An encoder's glass disc, 22 mm across and 1 mm thick with an 8 mm bore, turns with a motor shaft at up to 6000 rpm, and this part joins the two. Distances count rearward from the rear face of the shaft's bearing, whose inner ring is 6 x 8.9 mm: the shaft's tail is 6.006 mm in diameter, ends at 4 mm and has an M2.5 thread; the disc's front face belongs at 5.6 mm; a reading chip covers radii from 6.5 to 11.5 mm at 8.1 mm; and a circuit board closes the space at 9 mm. Up to 1.5 mm, the part turns inside an 11.5 mm hole. The disc is centred to 0.003 mm on the running shaft before it is fixed for good, and 50,000 sets are built a year.

The disc must run flat and true, so the hub is turned from 6061-T6 bar; the disc's seat is cut true to the finished bore.

The bore is 5.99 mm, a press of 0.016 mm on the tail. An 8.6 mm nose bears on the bearing's inner ring and stays inside its 8.9 mm edge. The web starts at 4.5 mm, half a millimetre past the shaft's end, so the M2.5 screw clamps the nose on the ring and doesn't bottom on the shaft.

A flange 13 mm across carries the disc at 5.6 mm and ends where the chip's field begins. The spigot is 7.8 mm in the disc's 8 mm bore, which leaves 0.1 mm all round to push the disc true before the glue cures. The screw's head sits in a 5.2 mm counterbore on a seat at 6 mm, so its 2.5 mm height ends 0.5 mm short of the board.

CAD program (build123d, mm):

```python
"""Disc hub. Its nose clamps the rear bearing's inner ring."""

from build123d import *

LEAD_IN = 0.3
FLANGE_T = 5
BODY_Y, BODY_L = FLANGE_T, 47
BRACKET_Y, BRACKET_T = BODY_Y + BODY_L, 4.5
COVER_Y = BRACKET_Y + BRACKET_T
REAR_BEARING = (6, 15, 5)
REAR_BEARING_Y = 50
TAIL_Y = 59
HOLDER_H = 7.5
OPTICAL_GAP = 1.5
DETECTOR = (5, 5, 0.9)
BOARD_Y = COVER_Y + HOLDER_H
DISC_BORE = 8
DISC_T = 1
DISC_Y = BOARD_Y - DETECTOR[2] - OPTICAL_GAP - DISC_T
HUB_Y = REAR_BEARING_Y + REAR_BEARING[2]
HUB_NOSE_D, HUB_FLANGE_D, HUB_FLANGE_T, HUB_PROUD = 8.6, 13, 1.2, 0.4
HUB_WEB_Y, HUB_WEB_T, HUB_CBORE_D, HUB_HOLE_D = TAIL_Y + 0.5, 1.5, 5.2, 2.7
HUB_BORE, HUB_SEAT_D = REAR_BEARING[0] - 0.01, DISC_BORE - 0.2  # pressed on the shaft; room to centre the disc


def outline(corners, plane=Plane.XY):
    """A closed outline through (u, v) or (u, v, corner radius)."""
    with BuildSketch(plane) as sketch:
        points = [c[:2] for c in corners]
        turn = sum(a[0] * b[1] - b[0] * a[1] for a, b in zip(points, points[1:] + points[:1]))
        Polygon(*(points if turn > 0 else points[::-1]), align=None)
        for c in corners:
            if len(c) > 2:
                fillet(sketch.vertices().sort_by_distance((c[0], c[1], 0))[0], c[2])
    return sketch.sketch


bore, nose, rim, spigot_r = HUB_BORE / 2, HUB_NOSE_D / 2, HUB_FLANGE_D / 2, HUB_SEAT_D / 2
face, web = DISC_Y - HUB_Y, HUB_WEB_Y - HUB_Y
end, hole = face + DISC_T + HUB_PROUD, HUB_HOLE_D / 2
with BuildPart() as hub:
    revolve(outline([(bore + LEAD_IN, 0), (nose, 0), (nose, face - HUB_FLANGE_T), (rim, face - HUB_FLANGE_T), (rim, face), (spigot_r, face), (spigot_r, end - LEAD_IN), (spigot_r - LEAD_IN, end),
                     (HUB_CBORE_D / 2, end), (HUB_CBORE_D / 2, web + HUB_WEB_T), (hole, web + HUB_WEB_T), (hole, web), (bore, web), (bore, LEAD_IN)]), Axis.Y)

result = hub.part
```
